The moving arm of a concealed hinge joins two links to a carrier on the door. Take the inner link's rivet as origin, x toward the door's hinged edge, y away from the door. The outer link's rivet is at (18.2, 11.0) and a rocker's at (-5.2, -10.2), all 2.5 mm thick with 18 mm grip; links and rocker are 13.8 mm wide. Two 7 mm springs, side by side, push toward -x with 130 N each from a seat at (-11.2, -17.4). The carrier, 14.5 to 14.9 mm wide, supports the arm at y = -7.5, under an M4 clamp screw at x = -50.5; an M8 screw at x = -18 tilts it, and it slides 2 mm each way. At 96 degrees open, the arm must stop on a cup rim running from (12.3, 8.1) to (21.3, 7.2), with about 1 kN, clear of a panel edge at x = 5 to 7 below it. Yearly need: 60,000, for damp rooms.

Rivets, springs, screws and stop all meet in this one piece, so it is die-cast in zinc, then drilled and tapped, and nickel plated against damp.

It is a channel: two cheeks about 1.5 to 1.8 mm thick under a 2 mm roof, with links and carrier between them. At 930 N the outer rivet presses on the cheeks with 930 / (2 x 1.75 x 2.5) = 106 MPa.

Toward the hinged edge the arm cranks upward to reach the outer link. The cheeks' lower edge there follows the cup's rim at 96 degrees, and so forms the stop without another part. The next edge leaves about 0.9 mm to the panel.

A cross wall takes the springs, with a small lip to keep them on their seat. The M8 screw has 6.5 mm of thread in a boss, and the clamp screw an 8.4 x 4.4 mm slot for the sideways setting.

The part in FreeCAD (millimetres):

```python
"""Hinge arm. x and y run as in the brief, but from another origin: the inner link's rivet is at PIN_C, (-13.5, 21)."""

from math import acos, degrees, radians, tan

import FreeCAD as App
import Part
from FreeCAD import Vector

BOARD = 16
GAP, OPENING = 3, 96
DRAFT = 1
PIN_A, PIN_B = Vector(2, 11.2), Vector(8, 18.2)  # in the cup
PIN_C, PIN_D = Vector(-13.5, 21), Vector(4.7, 32)  # in the arm
PIN_E = Vector(-18.7, 10.8)
RIVET_GRIP = 18
PIN_HOLE = 2.6
CHEEK = 1.75  # the walls of cup and arm that carry the rivets
CUP_NARROW = RIVET_GRIP - 2 * CHEEK
RIM_T = 0.8
EDGE_R = 1.2
NOSE, CRANK, CRANK_FOOT, NOSE_LIP = Vector(7.8, 35), Vector(-21, 37), -23, 1.5
ARM_TOP, ARM_SKIRT, ARM_END, ARM_ROOF, CRANK_WALL = 15.5, 2.5, -79.5, 2, 1.7
LAND = ARM_TOP - ARM_ROOF
WINDOW_X, WINDOW_L, WINDOW_W = -45, 11, 10
SPRING_D = 7
SEAT, SEAT_WALL, LIP_L, LIP_T, LIP_W = Vector(-24.7, 3.6), 1.6, 1.2, 0.9, 10
SEAT_LOW, SEAT_HIGH = SEAT.y - SPRING_D / 2 - 0.1, SEAT.y + SPRING_D / 2 + 0.2
ADJUST_X = -31.5
ADJUST_D = 8
ADJUST_THREAD = 6.5
ADJUST_BOSS = 11.5
CLAMP_X = -64
CLAMP_SLOT = (8.4, 4.4)

DOWN = Vector(0, -1, 0)


def turned(vector, angle):
    return App.Rotation(Vector(0, 0, 1), angle).multVec(vector)


def door_pose(angle):
    """The four-bar linkage: where arm and door stand when the door is open by this angle."""
    inner, outer = (PIN_C - PIN_A).Length, (PIN_D - PIN_B).Length
    span = PIN_B - turned(PIN_D - PIN_C, angle) - PIN_A
    corner = degrees(acos((inner**2 + span.Length**2 - outer**2) / (2 * inner * span.Length)))
    pin = PIN_A + turned(span.normalize(), -corner) * inner
    return App.Placement(pin, App.Rotation(Vector(0, 0, 1), angle)) * App.Placement(PIN_C * -1, App.Rotation())


OPEN = door_pose(OPENING)


def drafted(outline, width, level, angle=DRAFT):
    """The outline as a solid of this width at y = level, which narrows toward +y."""
    half = [(y, width / 2 + (level - y) * tan(radians(angle))) for y in (-2 * GAP, CRANK.y + 1)]
    points = [Vector(-100, y, -z) for y, z in half] + [Vector(-100, y, z) for y, z in half[::-1]]
    bar = Part.Face(Part.makePolygon(points + [points[0]])).extrude(Vector(200, 0, 0))
    return bar.common(outline)


def shape(*corners):
    """A prism over these corners, centred on z = 0 and wider than the arm."""
    points = [Vector(corner[0], corner[1], -RIVET_GRIP) for corner in corners]
    return Part.Face(Part.makePolygon(points + [points[0]])).extrude(Vector(0, 0, 2 * RIVET_GRIP))


def rounded(prism, radius, *corners):
    """The prism with its upright edges at these corners filleted."""
    edges = [
        e for e in prism.Edges
        if any(e.CenterOfMass.distanceToPoint(corner) < 0.01 for corner in corners)
    ]
    return prism.makeFillet(radius, edges)


def arm_outline():
    """The cheeks' edge under the nose lies on the cup's rim at full opening: this is the door's stop."""
    stop = [
        OPEN.inverse().multVec(Vector(x, y, 0))
        for x, y in ((-RIM_T, 14.5), (-RIM_T, -0.9), (BOARD + 1, -0.9))
    ]
    foot, wall = SEAT_LOW - LIP_T, SEAT.x - SEAT_WALL
    heel = Vector(stop[2].x - 1, foot, 0)
    prism = shape(NOSE, CRANK, (ARM_END + 0.6, CRANK.y), (ARM_END, ARM_SKIRT), (wall - 1, ARM_SKIRT), (wall, foot),
                  heel, *stop[::-1])
    prism = rounded(prism, 2.8, NOSE, stop[0])
    return rounded(prism, 1.5, heel, stop[1])


def arm_channel():
    """The room between the arm's cheeks, for links and carrier; a wall across it takes the springs."""
    under, top, wall = NOSE.y + 0.4 - CRANK_WALL, CRANK.y, SEAT.x - SEAT_WALL
    room = shape((NOSE.x + 1, -GAP), (NOSE.x + 1, top), (NOSE_LIP, top), (NOSE_LIP - 0.1, under),
                 (CRANK.x + CRANK_WALL, CRANK.y - CRANK_WALL - 0.1), (CRANK_FOOT + CRANK_WALL, LAND),
                 (SEAT.x + LIP_L + 0.2, LAND), (SEAT.x + LIP_L, SEAT_HIGH), (SEAT.x, SEAT_HIGH), (SEAT.x - 0.1, -GAP))
    tunnel = shape((wall + 0.05, -GAP), (wall - 0.2, LAND), (ARM_END - 1, LAND), (ARM_END - 1, -GAP))
    # boss for the adjusting screw
    boss = Part.makeCone(
        ADJUST_BOSS / 2,
        ADJUST_BOSS / 2 - ADJUST_THREAD * tan(radians(2 * DRAFT)),
        ADJUST_THREAD,
        Vector(ADJUST_X, ARM_TOP, 0),
        DOWN,
    )
    return (
        drafted(room, CUP_NARROW, PIN_C.y)
        .fuse(drafted(tunnel, CUP_NARROW, PIN_C.y))
        .cut(boss)
    )


outline, channel = arm_outline(), arm_channel()
profile = rounded(
    shape((NOSE.x, -GAP), NOSE, CRANK, (CRANK_FOOT, ARM_TOP), (ARM_END, ARM_TOP), (ARM_END, -GAP)),
    2.5,
    CRANK,
    Vector(CRANK_FOOT, ARM_TOP, 0),
)
body = drafted(profile, RIVET_GRIP, PIN_E.y, DRAFT / 2)

# this lip keeps the springs on their seat
lip = Part.makeBox(LIP_L + 1, LIP_T, LIP_W, Vector(SEAT.x - 1, SEAT_LOW - LIP_T, -LIP_W / 2))

window = Part.makeBox(
    WINDOW_L, ARM_ROOF, WINDOW_W, Vector(WINDOW_X - WINDOW_L / 2, LAND, -WINDOW_W / 2)
)
window = window.makeFillet(1, [e for e in window.Edges if e.BoundBox.YLength > 1])

slot_r = CLAMP_SLOT[1] / 2
slot_left, slot_right = CLAMP_X - CLAMP_SLOT[0] / 2, CLAMP_X + CLAMP_SLOT[0] / 2
a = Vector(slot_left + slot_r, ARM_TOP, -slot_r)
b = Vector(slot_right - slot_r, ARM_TOP, -slot_r)
c = Vector(slot_right - slot_r, ARM_TOP, slot_r)
d = Vector(slot_left + slot_r, ARM_TOP, slot_r)
slot_wire = Part.Wire([
    Part.LineSegment(a, b).toShape(),
    Part.Arc(b, Vector(slot_right, ARM_TOP, 0), c).toShape(),
    Part.LineSegment(c, d).toShape(),
    Part.Arc(d, Vector(slot_left, ARM_TOP, 0), a).toShape(),
])
clamp_slot = Part.Face(slot_wire).extrude(DOWN * ARM_ROOF)

pin_holes = [
    Part.makeCylinder(PIN_HOLE / 2, 2 * RIVET_GRIP, Vector(pin.x, pin.y, -RIVET_GRIP))
    for pin in (PIN_C, PIN_D, PIN_E)
]
adjust_hole = Part.makeCylinder(ADJUST_D / 2, ADJUST_THREAD, Vector(ADJUST_X, ARM_TOP, 0), DOWN)

top_edges = [
    e for e in body.Edges
    if e.CenterOfMass.y > ARM_TOP - 0.1
    and abs(e.CenterOfMass.z) > 1
    and ARM_END < e.CenterOfMass.x < NOSE.x - 1
]
arm = (
    body.makeFillet(EDGE_R, top_edges)
    .common(outline)
    .cut(channel)
    .fuse(lip)
    .cut([window, clamp_slot, *pin_holes, adjust_hole])
    .removeSplitter()
)

result = arm
Part.show(result)
```
